The drive's aluminium chassis has two places where an earth wire is screwed down. The fitter pushes in the bare end of a 16 mm² wire, a bundle a little over 5 mm thick, and tightens an M5 screw. This part presses the wire onto the chassis.

Interfaces, from the screw's axis on the flat seat:
- a wall 9.8 mm to one side and another 7.5 mm behind, both 12.5 mm high; the wire comes from the front, opposite the rear wall;
- an 11 mm spring washer under the screw's head.

It must not turn with the screw, and the wire has to go in without anyone holding the part up. Dry cabinet air. Yearly need: 40,000.

A saddle bent from 1.5 mm steel spans the screw, with a foot at each side. The feet are 15.5 mm apart inside and keep the strands from spreading out sideways. The steel is case-hardened after bending, so that the thin top resists the screw, and then zinc-plated.

The saddle is 18.5 mm wide and 13 deep. It stands 0.55 mm from the side wall and 1 mm from the rear one, so its corners meet them after a small turn and it stays put.

At the front a 13 mm wide lip flares up at 45°. With the saddle down, the lip's edge is still about 5.5 mm over the seat. The wire's end therefore gets under it and lifts the saddle as it is pushed in. The 5.5 mm hole leaves the screw free for that.

CAD program (FreeCAD, mm):

```python
"""Earth clamp. A saddle that presses the earth wire onto the chassis; a flared lip leads the wire in."""

import math
import FreeCAD as App
import Part
from FreeCAD import Vector

CLEAR = {3: 3.4, 4: 4.5, 5: 5.5}
CLAMP_SIZE, CLAMP_THICK, CLAMP_HIGH, CLAMP_BEND = (18.5, 13), 1.5, 4, 0.8
CLAMP_LIP, CLAMP_LIP_Y, CLAMP_FLARE = (13, 4), 7.3, 45      # a 16 mm2 wire gets under the lip and lifts the saddle


def edges_at(shape, *middles):
    """The edges whose middles lie at the given points."""
    return [e for e in shape.Edges if any(e.CenterOfMass.distanceToPoint(m) < 1e-5 for m in middles)]


def clamp_saddle():
    """Sheet bent down at both sides, with rounded feet."""
    width, depth = CLAMP_SIZE
    under = CLAMP_HIGH - CLAMP_THICK
    inside = width - 2 * CLAMP_THICK

    outer = Part.makeBox(width, depth, CLAMP_HIGH, Vector(-width / 2, -depth / 2, 0))
    outer = outer.makeFillet(CLAMP_BEND + CLAMP_THICK, edges_at(
        outer, Vector(-width / 2, 0, CLAMP_HIGH), Vector(width / 2, 0, CLAMP_HIGH)))
    inner = Part.makeBox(inside, depth, under, Vector(-inside / 2, -depth / 2, 0))
    inner = inner.makeFillet(CLAMP_BEND, edges_at(
        inner, Vector(-inside / 2, 0, under), Vector(inside / 2, 0, under)))
    saddle = outer.cut(inner)

    foot = (width - CLAMP_THICK) / 2
    ends = [Vector(x, y, 0) for x in (-foot, foot) for y in (-depth / 2, depth / 2)]
    return saddle.makeFillet(CLAMP_BEND, edges_at(saddle, *ends))


def clamp_lip():
    """Sheet that runs out from the middle of the saddle and flares upwards."""
    width, length = CLAMP_LIP
    half = CLAMP_THICK / 2
    top = CLAMP_HIGH - half
    angle = math.radians(CLAMP_FLARE)
    shift = half * math.tan(angle / 2)
    end = Vector(0, CLAMP_LIP_Y + length * math.cos(angle), top + length * math.sin(angle))
    across = Vector(0, -math.sin(angle), math.cos(angle)) * half
    below = Vector(0, CLAMP_LIP_Y + shift, top - half)
    above = Vector(0, CLAMP_LIP_Y - shift, top + half)

    corners = [Vector(0, 0, top - half), below, end - across, end + across, above, Vector(0, 0, top + half)]
    section = Part.Face(Part.makePolygon(corners + corners[:1]))
    section.translate(Vector(-width / 2, 0, 0))
    lip = section.extrude(Vector(width, 0, 0))
    lip = lip.makeFillet(CLAMP_BEND + CLAMP_THICK, edges_at(lip, below))
    return lip.makeFillet(CLAMP_BEND, edges_at(lip, above))


clamp = clamp_saddle().fuse(clamp_lip()).removeSplitter()
clamp = clamp.cut(Part.makeCylinder(CLEAR[5] / 2, 2 * CLAMP_HIGH))

result = clamp
Part.show(result)
```
